This is the foot of a desktop input arm. It lies on a table, clamped at its side edges, and everything else stands on it. Datum: the arm's vertical axis and the plane the drum stands on; x forward, mm.

- Drum: Ø75 outside, Ø69 inside, M3 threads facing down at (±22, ±22). At the rear a hood 33 wide, open to the drum, covers the circuit board and stands on the foot back to x -52.5.
- Drive pivot: Ø6 on the axis, reaching 3.8 below the plane.
- Circuit board: underside 4 above the plane, holes Ø2.2 at x -45.8 and -17.8, y ±10.
- Button box: 30 x 28 at (21, 55), takes 2 mm screws from below at (21, 43.6) and (21, 66.4).
- Mounting board under the foot, screwed from above: M4 threads at x -45 and 30, y ±27.5, ±39, ±50.5, ±62.

The stretched arm tips it with 1.4 N m. Room is 120 x 200, 15 thick. Indoors, up to 35 °C. 300 a year.

The plate must lie flat on the table while the drum's and the button box's screws enter from below, so their heads have to sink. At 10 mm thick, the M3 heads sit in 4 mm counterbores with 6 mm of plate above them. The button box's screws keep 2 mm under their heads.

At 300 a year a mould doesn't pay. I print it in PETG, underside down, so that the clamped face is the smooth one and only the counterbores need support.

The plan is 90 x 150 mm with cut corners. It takes the sixteen M4 clearance holes, Ø4.4, and leaves 37.5 mm beside the drum for clamps. Five of the holes can't be used, since the button box or the drum is in the way.

Two arcs, 2 mm high and 34.3 mm in radius, centre the drum's Ø69 bore. A pocket Ø11 and 4.8 deep clears the pivot's end by 1 mm. Four Ø5 posts lift the circuit board 4 mm and take its screws. Six curved slots, 5 mm wide, run round the axis.

CAD program (CadQuery, mm):

```python
"""Base plate. z = 0 is its underside; the drum stands on the plane z = 10."""

from math import cos, radians, sin
import cadquery as cq

PILOT = 1.6
CLEAR = 2.3
POST_D = 6
IDLER_Z = -3.5
IDLER_FLOAT = 0.3  # the pivot reaches this much beyond IDLER_Z
POST_L = IDLER_FLOAT - IDLER_Z
HEAD_BORE = 4.4
PLATE_REAR, PLATE_W, PLATE_T, PLATE_CORNER = -52.5, 150, 10, 10
PLATE_HOLE, PLATE_HOLES = 4.4, [(x, side * (27.5 + 11.5 * k)) for x in (-45, 30) for side in (-1, 1) for k in range(4)]
SLOT_W, PLATE_SLOTS = 5, [(43, -42, 20), (54.5, -29, 14), (66, -17, 7)]  # radius, and the two ends in degrees from across
DRUM_R = 37.5
DRUM_WALL = 3
DRUM_SCREWS, DRUM_SCREW_Z = [(x, y) for x in (-22, 22) for y in (-22, 22)], 4
HUB_X = -32.3
HUB_Z = 14
HUB_HOLES = [(x, y) for x in (-13.5, 14.5) for y in (-10, 10)]
BUTTON_X = 21
BUTTON_Y = 55
BUTTON_SCREW_Z = 8
BUTTON_FEET = [(0, -11.4), (0, 11.4)]


def both_sides(half):
    """A closed outline from its half at +y."""
    return [(x, y) for x, y in half] + [(x, -y) for x, y in reversed(half) if y]


def polar(radius, angle):
    """A point at an angle in degrees from across."""
    return radius * sin(radians(angle)), radius * cos(radians(angle))


def plate_slot(radius, start, end):
    inner, outer, middle = radius - SLOT_W / 2, radius + SLOT_W / 2, (start + end) / 2
    return (
        cq.Workplane("XY")
        .moveTo(*polar(inner, start))
        .threePointArc(polar(inner, middle), polar(inner, end))
        .tangentArcPoint(polar(outer, end), relative=False)
        .threePointArc(polar(outer, middle), polar(outer, start))
        .tangentArcPoint(polar(inner, start), relative=False)
        .close()
        .extrude(PLATE_T)
    )


posts = [(HUB_X + x, y) for x, y in HUB_HOLES]
y, c = PLATE_W / 2, PLATE_CORNER
plate = (
    cq.Workplane("XY")
    .polyline(both_sides([(PLATE_REAR, y - c), (PLATE_REAR + c, y), (DRUM_R - c, y), (DRUM_R, y - c)]))
    .close()
    .extrude(PLATE_T)
    .edges("|Z")
    .fillet(4)
    .faces("<Z")
    .chamfer(0.4)
)
for radius, start, end in PLATE_SLOTS:
    slot = plate_slot(radius, start, end)
    plate = plate.cut(slot).cut(slot.mirror("XZ"))

plate = (
    plate.faces(">Z")
    .workplane(origin=(0, 0, 0))
    .pushPoints(PLATE_HOLES)
    .hole(PLATE_HOLE)
    .faces("<Z")
    .workplane(origin=(0, 0, 0))
    .pushPoints(DRUM_SCREWS)
    .cboreHole(3.4, 6.4, DRUM_SCREW_Z)
    .faces("<Z")
    .workplane(origin=(BUTTON_X, BUTTON_Y, 0))
    .pushPoints(BUTTON_FEET)
    .cboreHole(CLEAR, HEAD_BORE, BUTTON_SCREW_Z)  # under the button box
    .faces(">Z")
    .workplane(origin=(0, 0, 0))
    .hole(POST_D + 5, POST_L + 1)  # room for the servo's rear pivot
)

# two arcs centre the drum
arcs = (
    cq.Workplane("XY", origin=(0, 0, PLATE_T))
    .circle(DRUM_R - DRUM_WALL - 0.2)
    .circle(DRUM_R - DRUM_WALL - 2.6)
    .extrude(2)
    .intersect(cq.Workplane("XY").box(28, 2 * DRUM_R, 4 * PLATE_T))
)
bosses = cq.Workplane("XY", origin=(0, 0, PLATE_T)).pushPoints(posts).circle(5 / 2).extrude(HUB_Z - PLATE_T)

result = (
    plate.union(arcs)
    .union(bosses)
    .faces(">Z")
    .workplane(origin=(0, 0, 0))
    .pushPoints(posts)
    .hole(PILOT, 6)
)
```
